This plate closes the bottom of a forklift's outer mast and carries its two lifting rams. Use x from the centreline and y forward from the rear face of the mast rails.

- Rails: x 278 to 320, y 0 to 109, running down past the plate on both sides.
- Rams: axes at (±291, −30.5), 8.6 kN down on each. Each base has a 24 mm spigot 18 long, drawn down from below by a screw and a 40 mm washer.
- A cross beam stands on top at y −126.5 to −106.5, x ±225. The tilt cylinder pushes it forward with 24 kN, 80 above your plate's top.
- Side cheeks, 15 thick, lie against x ±320 from y −126.5 to 83.5, welded to the plate's ends and to the rails.
- The lifting carriage's sides pass from x ±207 outward; its front plate is at y 162.5.
- The inner mast's rails, x ±232 to ±274 and y 0 to 109, come down to 25 below the plate's underside.
- On top, with M5 screws: an encoder at (−152, 15.5) and (−152, 109.5), and a cable reel at (78, 33.5) and (78, 98.5).

Nothing may reach behind y −128. 150 a year.

The plate is a T: a full-width bar behind the rails for rams and beam, and a tongue forward between them for encoder and reel. The tongue is 400 wide, so the carriage's sides pass with 7 mm to spare, and ends at y 117. Beside the tongue the bar stops at y −4, 4 mm behind the inner rails.

I take 25 mm S355, laser cut. The rams stand 30.5 behind the rails: 8.6 kN × 30.5 = 262 N·m. If only the 39 mm that meets each rail took this, it would bear 262,000 / 4,060 = 65 MPa, and the cheeks share it. The thickness also exceeds the 18 mm spigots, so the washers clamp the plate.

The tilt push, 92.5 above the plate's middle, twists the rear bar with 24 × 92.5 / 2 = 1,110 N·m a side. The 84 × 25 behind each ram's hole bears about 78 MPa.

The spigot holes are 24.5, for easy entry. The M5 threads are blind, 10 deep. The rear edge is level with the beam, at y −126.5.

The part in CadQuery (millimetres):

```python
"""Foot plate. The rear face of the mast rails, y = 0 in the brief, is at y = -133.5 here; z = 0 is the plate's underside."""

import math
import cadquery as cq

SIDES = (-1, 1)
PITCH = {3: 0.5, 4: 0.7, 5: 0.8, 6: 1, 8: 1.25, 10: 1.5, 12: 1.75, 14: 1.5, 16: 2, 18: 1.5, 20: 1.5, 22: 1.5, 35: 1.5, 48: 1.5}
UNIT_EAR = 14
ON_MAST_FOOT = {"Height encoder": ((80, 80, 100), (-152, -71), 90)}
MAST_RAIL = (109, 42, 15)
RAIL_Y = -79
OUTER_X = 320
FOOT_T = 25
RAIL_BACK = RAIL_Y - MAST_RAIL[0] / 2
RAIL_FRONT = RAIL_BACK + MAST_RAIL[0]
FOOT_TONGUE = 200
FOOT_BEAM_Y = -240
FOOT_BEAM_T = 20
REEL_HOLES = [(78, -100), (78, -35)]
BASE_SPIGOT = (24, 18)
MAIN_AT = (291, -164)


def mirrored(points):
    """The points on the left, then as given on the right."""
    return [(s * p[0], *p[1:]) for s in SIDES for p in points]


def both_halves(*half):
    """A whole outline from its right half."""
    return [*half, *((-p[0], *p[1:]) for p in reversed(half))]


def tap_drill(d):
    return {8: 6.8, 12: 10.2}.get(d, round(d - PITCH[d], 1))


def tapped(d, depth, points, z):
    """Blind threads at the major diameter, each with its tap drill's run-out and point."""
    r, deep = tap_drill(d) / 2, depth + 3 * PITCH[d]
    thread = (
        cq.Workplane("XZ")
        .polyline([(0, 0), (d / 2, 0), (d / 2, -depth), (r, -depth), (r, -deep), (0, -deep - r / math.tan(math.radians(59)))])
        .close()
        .revolve(360, (0, 0, 0), (0, 1, 0))
        .val()
    )
    return cq.Workplane("XY", origin=(0, 0, z)).pushPoints(points).eachpoint(lambda loc: thread.moved(loc))


def unit_holes(size):
    """Screw holes in the two ears of a flanged unit: four in a large one."""
    x = (size[0] + UNIT_EAR) / 2
    return [(s * x, y) for s in SIDES for y in ((-size[1] / 2 + 12, size[1] / 2 - 12) if size[1] > 100 else (0,))]


def unit_points(units):
    return [(cq.Location((*at, 0), (0, 0, 1), turn) * cq.Location((*p, 0))).toTuple()[0][:2]
            for size, at, turn in units.values() for p in unit_holes(size)]


tip = OUTER_X - MAST_RAIL[1]
tongue_root = RAIL_BACK - 4

plate = (
    cq.Workplane("XY")
    .polyline(both_halves((OUTER_X, FOOT_BEAM_Y - FOOT_BEAM_T), (OUTER_X, RAIL_BACK), (tip + 3, RAIL_BACK), (tip - 1, tongue_root),
                          (FOOT_TONGUE, tongue_root), (FOOT_TONGUE, RAIL_FRONT + 8)))
    .close()
    .extrude(FOOT_T)
)

# The tongue's inner corners, then its outer ones
plate = (
    plate.edges("|Z")
    .edges(cq.selectors.BoxSelector((-FOOT_TONGUE - 1, tongue_root - 1, -1), (FOOT_TONGUE + 1, tongue_root + 1, FOOT_T + 1)))
    .fillet(12)
)
plate = plate.edges("|Z").edges(">Y").fillet(8)

spigot_holes = cq.Workplane("XY").pushPoints(mirrored([MAIN_AT])).circle((BASE_SPIGOT[0] + 0.5) / 2).extrude(FOOT_T)

result = plate.cut(spigot_holes).cut(tapped(5, 10, unit_points(ON_MAST_FOOT) + REEL_HOLES, FOOT_T))
```
